At the top of a robot's cabinet, each side needs a member that ties the front post to the rear one. That makes 400 a year.

The posts are 20 mm square steel tube at 250 mm centres, and everything here is welded. Datum: halfway between the posts, at their top. A sheet hood lies on the frame, so the top must be flush with the posts. Two cross rails, also 20 mm square, butt against the inner face at 82 mm each side of the datum, flush at the top. The outer skin is 4 mm outside the posts.

The cross rails carry the robot's fog head. A hard push on it puts about 100 N up on one joint and 100 N down on the other. Disinfectant fog can get into the cabinet.

Square tube of 20 mm, like its neighbours, gives flush faces on top and flat butt joints without any fitting. I saw it square to 230 mm, the clear gap between the posts.

Strength is no issue. The two opposite 100 N loads are answered by about 71 N at the posts, which bends the tube with 71 x 33 = 2.3 N m at a joint, or some 3 MPa. I choose the 2 mm wall for the welds: it takes fillets at both ends and at two joints along its side with less risk of burning through.

The frame is powder coated after welding, and by then both ends are closed by the posts. A 3.5 mm hole at mid length lets the hot air out in the oven. It is drilled in the face that will lie underneath, where liquid can't collect over it. The material is plain S235.

The part in CadQuery (millimetres):

```python
"""Side rail, drawn along z. The origin is the middle of the tube, 10 below the datum at the posts' top; +y points down in the robot."""

import cadquery as cq

POST_Y = 125
TUBE = 20
TUBE_R = 2.5
RAIL_WALL = 2
VENT_D = 3.5
SIDE_L = 2 * POST_Y - TUBE


def square_tube(length, wall):
    bore = (
        cq.Workplane("XY")
        .box(TUBE - 2 * wall, TUBE - 2 * wall, length)
        .edges("|Z")
        .fillet(TUBE_R - wall)
    )
    return cq.Workplane("XY").box(TUBE, TUBE, length).edges("|Z").fillet(TUBE_R).cut(bore)


rail = square_tube(SIDE_L, RAIL_WALL)
vent = cq.Workplane("XZ", origin=(0, TUBE / 2, 0)).circle(VENT_D / 2).extrude(3)

result = rail.cut(vent)
```
